A robot's first axis must turn a full ±180° and then be stopped mechanically. A hardened 20 mm pin hangs from the turning frame at a radius of 200 mm. On the fixed base, 252 mm from the axis, is a pivot: a bush 19.9 mm across with 16 mm of height between its washer and its head. Design the part that turns on it, which the pin carries along and jams against a buffer just past half a turn, in either direction.

The two buffers are polyurethane sleeves 36 mm across. From the pivot, their centres lie 10 mm toward the axis and 52 mm to either side. The pin's end stops 1 mm above the bottom of that height.

At peak drive torque of 4,900 Nm the pin pushes with 24.5 kN. A hard crash may spoil the part, as long as it is cheap to change. 300 a year, beside welding work.

It may be sacrificed in a crash, so it is a plain flat lever: 15 mm S235, laser cut, reamed for the bush, tumbled and painted.

At 34 mm wide it swings 38° before it meets a buffer. The pin then presses 45 mm from the pivot and the buffer answers at 40 mm. Because the lever then stands at a slant, the 24.5 kN becomes about 32 kN across it. The 5 mm offset gives 160 Nm, or about 55 MPa in a 15 × 34 section, and the pivot sees only an eighth of the force.

It reaches 73 mm from the pivot. Lying against a buffer, its tip still reaches about 17 mm into the pin's path, so the pin catches it when it comes round the other way.

The pivot hole is reamed to 20 mm, and plugged while the lever is painted, since paint on its wall would take up the 0.1 mm of play on the bush. The 15 mm thickness leaves 1 mm under the bush's head. Rolled plate may be as much as 1 mm over size, and paint on both faces adds over 0.1 mm, so the lever is cut only from plate that measures 15.7 mm at most. Then it always swings freely.

The model, in build123d:

```python
"""Stop lever. The frame's pin trails it against a buffer, just past half a turn either way. A hard hit bends it, and it is replaced."""

import math
from build123d import *

X, Y, Z = Vector(1, 0, 0), Vector(0, 1, 0), Vector(0, 0, 1)
CUT = Mode.SUBTRACT


def facing(way, x=0, y=0, z=0):
    """The plane through a point that looks along way."""
    return Plane((x, y, z), x_dir=Y if abs(way.X) > 0.5 else X, z_dir=way)


def oblong(x0, x1, y0, y1, r=0):
    return [(x0, y0, r), (x1, y0, r), (x1, y1, r), (x0, y1, r)]


LEVER_L = 73
LEVER_T = 15
LEVER_HALF = 17


def sketch(corners, at=Plane.XY):
    """A face through corners (x, y) or (x, y, radius)."""
    edges, ends = [], []
    for before, corner, after in zip(corners[-1:] + corners[:-1], corners, corners[1:] + corners[:1]):
        c = Vector(*corner[:2])
        if len(corner) > 2 and corner[2]:
            u, v = ((Vector(*other[:2]) - c).normalized() for other in (before, after))
            half, r = math.radians(u.get_angle(v)) / 2, corner[2]
            a, b = (c + way * (r / math.tan(half)) for way in (u, v))
            edges.append([Edge.make_three_point_arc(a, c + (u + v).normalized() * (r / math.sin(half) - r), b)])
        else:
            a = b = c
            edges.append([])
        ends.append((a, b))
    for arc, (_, start), (end, _) in zip(edges, ends, ends[1:] + ends[:1]):
        if (end - start).length > 1e-6:
            arc.append(Edge.make_line(start, end))
    return at * Face(Wire([edge for pair in edges for edge in pair]))


def prism(corners, z0, z1, at=Plane.XY, mode=Mode.ADD):
    extrude(sketch(corners, at.offset(z0)), z1 - z0, dir=at.z_dir, mode=mode)


def discs(d, z0, z1, at=Plane.XY, points=((0, 0),), mode=Mode.ADD):
    add([at * Solid.make_cylinder(d / 2, z1 - z0, Plane((x, y, z0))) for x, y in points], mode=mode)


def noted(p, **feature):
    vars(p).setdefault("features", []).append(feature)


def finished(p):
    part = p.part
    part.features = vars(p).get("features", [])
    return part


def drilled(p, at, points, d, depth, kind="hole"):
    """kind: a plain "hole", a "reamed" or "blind reamed" one, a flat "counterbore", or a hole for the "fixture"."""
    discs(d, -depth, 0, at, points, CUT)
    noted(p, kind=kind, at=at, points=points, d=d, depth=depth)


def plate(p, corners, z0, z1, windows=()):
    """Cut from sheet; windows: (diameter, points)."""
    prism(corners, z0, z1)
    for d, points in windows:
        discs(d, z0, z1, points=points, mode=CUT)
    noted(p, kind="plate", corners=corners, z=z0, thickness=z1 - z0, windows=windows)


with BuildPart() as p:
    plate(p, oblong(-LEVER_HALF, LEVER_L, -LEVER_HALF, LEVER_HALF, LEVER_HALF - 1), 0, LEVER_T)
    drilled(p, facing(Z, z=LEVER_T), [(0, 0)], 20, LEVER_T, "reamed")

result = finished(p)
```
